- Joins a trolley behind a wall band to a display hanger in front, passing the band's edge.
- Datum: the trolley's front face (depth 0), the machine's centre line, and the arm's own mid-height.
- Trolley: two 6.6 mm holes, 143 mm from the centre line, at heights ±9.
- Hanger: a steel tube, rear face at depth 76; two M6 screws come from the front, 182 and 198 mm from the centre line, at height 0. No spanner reaches behind.
- The band's edge lies 47 mm from mid-height, with screw heads 3.5 mm proud. Keep 25 mm for fingers.
- Worst loads on one arm, each by itself: 350 N down, when a visitor holds the display's top against the drive; 37 N along the wall; 180 N toward the wall.
- One shape for left, right, top and bottom; indoors; 800 a year.

Fingers set the height. 47 - 3.5 - 25 leaves 18.5 mm each side of the middle, so the arm is 36 mm high.

A Z shape does the rest: a 36 mm rear flange on the trolley, a web standing square to the wall, and a 46 mm front flange reaching outward to the tube. The shape is symmetrical about its mid-height, so turning it half round makes a left arm into a right one.

The web stands on edge under the downward load: 350 × 76/864 = 31 MPa. Along the wall it is weaker, 37 × 72/96 = 28 MPa. The push toward the wall bends the flanges, most at the rear holes: 180 × 24/61 = 71 MPa, still low for 4 mm S235.

The downward load also twists the flanges, since the bolts sit beside the web, and this is the arm's weakest spot. Should one flange take it all, its surface sees 3 × 350 × 76/(36 × 4²) = 139 MPa in shear, just past the 136 MPa where S235 begins to yield. The flange gives way only at 136 × 4²/2 × (36 - 4/3) = 37 700 N mm, against 350 × 76 = 26 600 N mm, so the arm holds, but with only 1.4 in hand.

Since no spanner reaches behind the front flange, two M6 nuts are pressed into it. The arm is cut by laser, folded twice and zinc plated.

The model, in build123d:

```python
"""Arm. Its origin lies on the trolley's front face at mid-height, at the web's outer side, 164 mm from the centre line.
X points away from the centre line, Z away from the wall."""

from build123d import *

PLATE_D = 58
PLATE_T = 6
FACE_D = PLATE_D + PLATE_T
ARM_T = 4
ARM_H = 36
ARM_X = 164
ARM_FLANGES, ARM_BOLT_X, ARM_BOLT_Y, HANGER_BOLT_X = (36, 46), 143, 9, 8
HANGER_D = 140
HANGER_X = 190
CLEAR = {2.9: 3.2, 3: 3.4, 3.5: 4, 4: 4.5, 4.2: 5.2, 4.8: 5.2, 5: 5.5, 6: 6.6, 8: 9}    # clearance holes
CLINCH = {3: (4.2, 6.3, 1.5), 6: (8.7, 11, 4)}                        # shank, body, height


def folded(t, *path):
    """Section of sheet t thick, lying left of the path, with an inner radius of t at each corner."""
    points = [Vector(*p) for p in path]
    ways = [(b - a).normalized() for a, b in zip(points, points[1:])]
    lefts = [Vector(-w.Y, w.X) for w in ways]
    far = [p + (a + b) * (t / (1 + a.dot(b))) for p, a, b in zip(points, lefts[:1] + lefts, lefts + lefts[-1:])]
    with BuildSketch() as section:
        Polygon(*points, *far[::-1], align=None)
        for p, q, a, b in zip(points[1:], far[1:], ways, ways[1:]):
            outer, inner = (p, q) if a.cross(b).Z > 0 else (q, p)
            fillet(section.vertices().sort_by_distance(outer)[0], 2 * t)
            fillet(section.vertices().sort_by_distance(inner)[0], t)
    return section.sketch


def holes(d, spots, plane=Plane.XY, depth=200):
    """Holes square to the plane, reaching depth to both sides of it."""
    with Locations(*(plane.location * Pos(*spot) for spot in spots)):
        Hole(d / 2, depth)


reach = HANGER_D - FACE_D - ARM_T
with BuildPart() as arm:
    extrude(Plane.XZ * folded(ARM_T, (-ARM_FLANGES[0], 0), (0, 0), (0, reach), (ARM_FLANGES[1], reach)), ARM_H / 2, both=True)
    holes(CLEAR[6], [(ARM_BOLT_X - ARM_X, s * ARM_BOLT_Y) for s in (-1, 1)])
    holes(CLINCH[6][0], [(HANGER_X - ARM_X + s * HANGER_BOLT_X, 0) for s in (-1, 1)])

result = arm.part
```
